A small linear actuator hangs on a pin at its rear. Your part closes that end, carries the actuator on the pin and lets us measure its force: 690 N at work, 1,340 N pushing when a load is only held.

The pin's axis is the origin, x along it, z forward. The pin is 3 mm, held in a slot 5.2 mm wide; its ears reach 3 mm from the axis, and 3.5 mm on one actuator in six. A floor lies at y = -8.8.

The motor housing starts at z = 6.3 with a 15.1 mm bore, the motor at 6.8. Its half outline (x, y, radius): (7.4,-8.2,1.6), (8.3,-1.5,4), (8.3,2,3), (6.8,4.7,3.2), (6.8,8.7,1.2). Be flush with it. M1.6 tie screws arrive from the front at (±5.4,7.2) and (±6.2,-6.5), ending at z = 4. Leads leave on the +y side, 8.2 mm wide. The strain gauge is a 12.5 mm disc. Quantity: 3,000 a year.

The cap must bend measurably under 690 N and still bear 1,340 N. I make the force pass through a diaphragm: an eye stands on its middle, and the housing holds its rim. It is milled from 7075, which allows a high strain.

The diaphragm is 13 mm across, to take the 12.5 mm gauge, and 1.5 mm thick. Taken as a plate with a stiff middle 5 mm across, it sees most beside the foot: 1.24 × 3 × 690/(2π × 1.5²) ≈ 182 MPa at work and 353 MPa when holding, below yield. This takes the rim as clamped, which rests on tight tie screws: with a rim free to tilt, the factor is 2.19 and holding gives about 620 MPa, above the 500 MPa or so at which 7075-T6 yields. So before the series is made, load a first cell, screwed to its housing, to 1,340 N and see that the gauge returns to zero.

The eye is 5 mm thick for the 5.2 mm slot, and its foot is only 4 mm wide, so that the diaphragm stays free to bend round it. The hole has 0.02 mm of play on the pin.

The plate is 2.5 mm thick and starts at z = 3.8, clear of the ears. The tie screws find 2.3 mm of thread in it. A 15.05 mm rim, 0.5 mm high, centres the cap in the housing and is cut away over 8.2 mm for the leads.

The model, in CadQuery:

```python
"""Force cell. The rear cap: the eye's narrow foot stands on a diaphragm, whose gauge reads tension round the foot and compression at the rim."""

import math
import cadquery as cq

PIVOT_D = 3
PLAY = 0.05
RUN = 0.025  # eyes and bushes are D7, and greased: 0.02 of play on their pins
EYE_T = 5
CASE_HALF, CASE_TOP = 8.3, 8.7
CASE_SIDE = [(7.4, -8.2, 1.6), (CASE_HALF, -1.5, 4), (CASE_HALF, 2, 3), (6.8, 4.7, 3.2), (6.8, CASE_TOP, 1.2)]
CASE_SECTION = CASE_SIDE + [(-x, y, r) for x, y, r in CASE_SIDE[::-1]]
CASE_SCREWS = [(s * x, y) for x, y in ((5.4, 7.2), (6.2, -6.5)) for s in (1, -1)]
EYE_R = 3
EYE_FOOT = 4
CELL_Z = (3.8, 6.3)
DIAPHRAGM_D = 13
DIAPHRAGM_T = 1.5
MOTOR_D = 15
MOTOR_Z = (6.8, 20.3)
MOTOR_BORE, NOTCH_W = MOTOR_D + 0.1, 8.2  # the motor housing's bore, and the width of the leads' notch


def level(z=0):
    return cq.Workplane("XY", origin=(0, 0, z))


z0, z1 = CELL_Z

# the case's section, each corner rounded to its own radius
cell = level(z0).polyline([(x, y) for x, y, r in CASE_SECTION]).close().extrude(z1 - z0)
for x, y, r in CASE_SECTION:
    cell = cell.edges(cq.selectors.NearestToPointSelector((x, y, (z0 + z1) / 2))).fillet(r)

# the eye: its flanks run from the foot's corners, tangent to the round
angle = math.atan2(z0, EYE_FOOT / 2) - math.acos(EYE_R / math.hypot(EYE_FOOT / 2, z0))
flank_y, flank_z = EYE_R * math.cos(angle), EYE_R * math.sin(angle)
eye = (
    cq.Workplane("YZ")
    .moveTo(EYE_FOOT / 2, z0)
    .lineTo(-EYE_FOOT / 2, z0)
    .lineTo(-flank_y, flank_z)
    .threePointArc((0, -EYE_R), (flank_y, flank_z))
    .close()
    .extrude(EYE_T / 2, both=True)
)

# the spigot in the motor housing's bore, the leads' notch and the diaphragm
spigot = level(z1).circle((MOTOR_BORE - PLAY) / 2).extrude(MOTOR_Z[0] - z1)
notch = level(z1).center(0, 5).rect(NOTCH_W, 10).extrude(2)
recess = level(z0 + DIAPHRAGM_T).circle(DIAPHRAGM_D / 2).extrude(4)

pivot = cq.Workplane("YZ").circle((PIVOT_D + RUN) / 2).extrude(20, both=True)
screws = level(z0).pushPoints(CASE_SCREWS).circle(1.6 / 2).extrude(z1 - z0)

result = cell.union(eye).union(spigot).cut(notch).cut(recess).cut(pivot).cut(screws)
```
